Supply current enters a 24 V brushed motor through two terminals, each held in a plastic brush holder. Take the holder's seat on the motor cover as zero, with inward positive.

Outside, a straight receptacle for a 2.8 x 0.8 mm tab to DIN 46244 pushes on along the motor's axis. It stops at -1 mm, takes 7 mm of tab and latches halfway along it. The socket round it is 4 x 6.5 mm.

The holder's plastic is moulded round the terminal from -1 to +2 mm, and must keep it in place when the cable is plugged and unplugged. Inside, a 6 mm wide bronze spring is soldered to the flat that faces the axis, 9.6 mm from it, between +3 and +9 mm. A 0.5 mm capacitor lead is soldered to the opposite flat, close to the plastic.

Current is 0.9 A, limited to 1.6 A. Quantity: 2,000 a year.

The tab, the plastic and the soldered spring can all lie in one plane, so the terminal is a flat blank with no bends. It is laser cut from 0.8 mm brass C260, the thickness of the standard tab, and tinned so that it solders easily.

The blank is 17 mm long. Its tab is 2.8 mm wide and 7 mm long, with 0.5 mm corner chamfers to find the receptacle and a 1.2 mm hole for the latch. From -1 to +9 mm the strip widens to 4 mm. That gives the spring 4 x 6 mm of solder face and leaves a 0.6 mm shoulder each side of the tab.

A 1.6 mm hole at +0.5 mm lies wholly inside the plastic, which flows through it. Without that key, little more than the plastic's grip on smooth brass would resist plugging forces.

The narrowest section is at the latch hole: 1.6 A / (1.6 x 0.8 mm) = 1.25 A/mm², which is light for brass.

The part in FreeCAD (millimetres):

```python
"""Terminal."""

import FreeCAD as App
import Part
from FreeCAD import Vector

TAB_W, TAB_T, TAB_L, TAB_HOLE = 2.8, 0.8, 7, 1.2  # DIN 46244 tab; a straight receptacle and its wire have 18 mm
TAB_LEAD = 0.5
TERMINAL_W = 4
TERMINAL_IN, TERMINAL_OUT = 9, 1                # each way from the holder's seat
ANCHOR_D, ANCHOR_Z = 1.6, 0.5


def terminal_outline():
    """y = 0 at the holder's seat; plastic keys through the upper hole."""
    tip = -TERMINAL_OUT - TAB_L
    right = [
        (TAB_W / 2 - TAB_LEAD, tip),
        (TAB_W / 2, tip + TAB_LEAD),
        (TAB_W / 2, -TERMINAL_OUT),
        (TERMINAL_W / 2, -TERMINAL_OUT),
        (TERMINAL_W / 2, TERMINAL_IN),
    ]
    left = [(-x, y) for x, y in reversed(right)]
    points = [Vector(x, y, 0) for x, y in right + left]
    outline = Part.makePolygon(points + points[:1])
    anchor = Part.Wire(Part.makeCircle(ANCHOR_D / 2, Vector(0, ANCHOR_Z, 0)))
    tab_hole = Part.Wire(Part.makeCircle(TAB_HOLE / 2, Vector(0, -TERMINAL_OUT - TAB_L / 2, 0)))
    return Part.makeFace([outline, anchor, tab_hole], "Part::FaceMakerBullseye")


result = terminal_outline().extrude(Vector(0, 0, TAB_T))
# stand it up: outline x along Y, outline y along Z, thickness centred on X
result.Placement = App.Placement(Vector(-TAB_T / 2, 0, 0), App.Rotation(Vector(1, 1, 1), 120))

Part.show(result)
```
